At the back of a tracked machine the cooler needs a cover that lets air in and keeps branches out. 300 a year; no mould may cost more than 20,000 euros.

Datum: deck top, centre plane, and the rear face of the cooler's two mounting flanges. The flanges have M6 nuts 276 mm out, 100 and 370 mm up. The cooler is 600 mm wide, stands 20 to 530 mm up, and lies 158 to 278 mm ahead of the flanges. A roll bar ends 266 mm ahead; stay behind it and inside its outline, 410 mm out and 700 up.

The fan draws 1.2 m³/s, which should enter at 6 m/s or less. A steel grille, 612 mm wide, will cover the opening and share the four screws. A foam strip round the cooler, cut to suit, seals against the cover's inside. Sun, rain, wash water.

ASA stands sun and rain, and thermoforming needs only one cheap mould. The sheet is 3.6 mm after forming.

The part is drawn rearward, so its sides taper by 4° toward the back and the roof falls by 12°. The taper has a second use: pushed on from behind, the cover wedges onto the foam strip. Creases are rounded to 40 mm, and a groove along the line of draw stiffens each flat side. The upper back leans forward by 22°.

Nearly the whole back is cut out on the router. The opening is 588 mm wide and runs out at the foot, so water drains. From 63 to 416 mm up it narrows to 508 mm, which leaves an ear at each side for the 6.6 mm holes. That is about 0.26 m², or 4.6 m/s before the grille takes its share. Bars formed in ASA would be too weak, so the grille stays a separate steel piece.

The part in CadQuery (millimetres):

```python
"""Cowl.

x runs rearward, y to the machine's right, z up. The brief's datum lies at x = 1718.4 (rear face of the flanges), y = 0 and z = 480 (deck top).
"""

import math
import cadquery as cq


def polar(radius, angle):
    return radius * math.cos(math.radians(angle)), radius * math.sin(math.radians(angle))


def grid(us, vs):
    return [(u, v) for u in us for v in vs]


def both(value):
    return -value, value


LEFT, RIGHT = -1, 1
SIDES = {LEFT: "left", RIGHT: "right"}
CLEAR = {3: 3.4, 4: 4.5, 5: 5.5, 6: 6.6, 8: 9, 10: 11, 12: 13.5, 16: 17.5, 20: 22}  # ISO 273 medium
SKIN = 3.6  # wall after forming
COWL_FRONT, COWL_BACK, COWL_FOOT = 1460, 1722, 500
COWL_CREASE, COWL_LEAN = 930, 22  # above this height the back leans forward
COWL_FACETS = [(COWL_BACK, 0, 700, 180, 0), (COWL_BACK, 0, COWL_CREASE, 180, COWL_LEAN), (1694, 0, 1000, 180, 48), (COWL_FRONT, 0, 1105, 180, 78), (COWL_FRONT, 0, 430, 180, -86),
               (COWL_FRONT, 386, 800, 94, 0), (COWL_BACK, 325, 700, 135, 0), (COWL_FRONT, 386, 1000, 106, 42)]
COWL_GROOVE_Z = 728
GRILLE_SPANS = [(2, 70), (74, 162), (166, 254), (258, 294)]
COWL_EAR_Z, INLET_TOP = (543, 896), 987  # the cowl keeps an ear on each cooler bracket's flange
COWL_SCREWS = grid(both(276), (580, 850))


def block(x0, x1, y0, y1, z0, z1):
    return cq.Workplane("XY").box(x1 - x0, y1 - y0, z1 - z0, centered=False).translate((x0, y0, z0))


def facet(side, x, y, z, yaw, pitch):
    level, up = polar(1, pitch)
    ahead, aside = polar(level, yaw)
    return cq.Plane(origin=(x, side * y, z), normal=(-ahead, side * aside, up))


def faceted(facets, bounds, radius, wall):
    """A convex body: a block pared by facets on both sides, its creases rounded. With wall: the room inside."""
    core = block(*bounds)
    for row in facets:
        for side in SIDES if row[1] else [RIGHT]:
            waste = cq.Workplane(facet(side, *row)).workplane(offset=-radius).rect(4000, 4000).extrude(2000)
            core = core.cut(waste)
    return core.union(core.solids().shell(radius - wall))


def cowl_form(wall=0):
    form = faceted(COWL_FACETS, (COWL_FRONT - 20, 1800, -450, 450, 400, 1200), 40, wall)
    profile = (
        cq.Sketch()
        .polygon([(0, 0), (90, -30), (-90, -30), (0, 0)])
        .vertices(">Y")
        .fillet(12 + wall)
    )
    for side in SIDES:  # a waist groove, along the line of draw
        x, y, _, yaw, _ = COWL_FACETS[5]
        root = cq.Plane(
            origin=(x, side * (y - 7 - wall * math.hypot(1, 1 / 3)), COWL_GROOVE_Z),
            xDir=(0, 0, 1),
            normal=(side, math.tan(math.radians(90 - yaw)), 0),
        )
        form = form.cut(cq.Workplane(root).workplane(offset=-400).placeSketch(profile).extrude(800))
    return form


def cowl_inlet():
    """The opening behind the rear grille; it runs out at the cowl's foot."""
    (_, ear), (_, half) = GRILLE_SPANS[-2:]
    ear = GRILLE_SPANS[-2][1]
    low, high = COWL_EAR_Z
    right = [(half, COWL_FOOT - 20), (half, low), (ear, low), (ear, high), (half, high), (half, INLET_TOP)]
    return (
        cq.Workplane("YZ", origin=(COWL_BACK - 50, 0, 0))
        .polyline(right + [(-y, z) for y, z in reversed(right)])
        .close()
        .extrude(100)
        .edges("|X")
        .fillet(12)
    )


screw_holes = (
    cq.Workplane("YZ", origin=(COWL_BACK - 50, 0, 0))
    .pushPoints(COWL_SCREWS)
    .circle(CLEAR[6] / 2)
    .extrude(100)
)

result = (
    cowl_form()
    .intersect(block(COWL_FRONT, 1800, -450, 450, COWL_FOOT, 1200))
    .cut(cowl_form(SKIN))
    .cut(cowl_inlet())
    .cut(screw_holes)
)
```
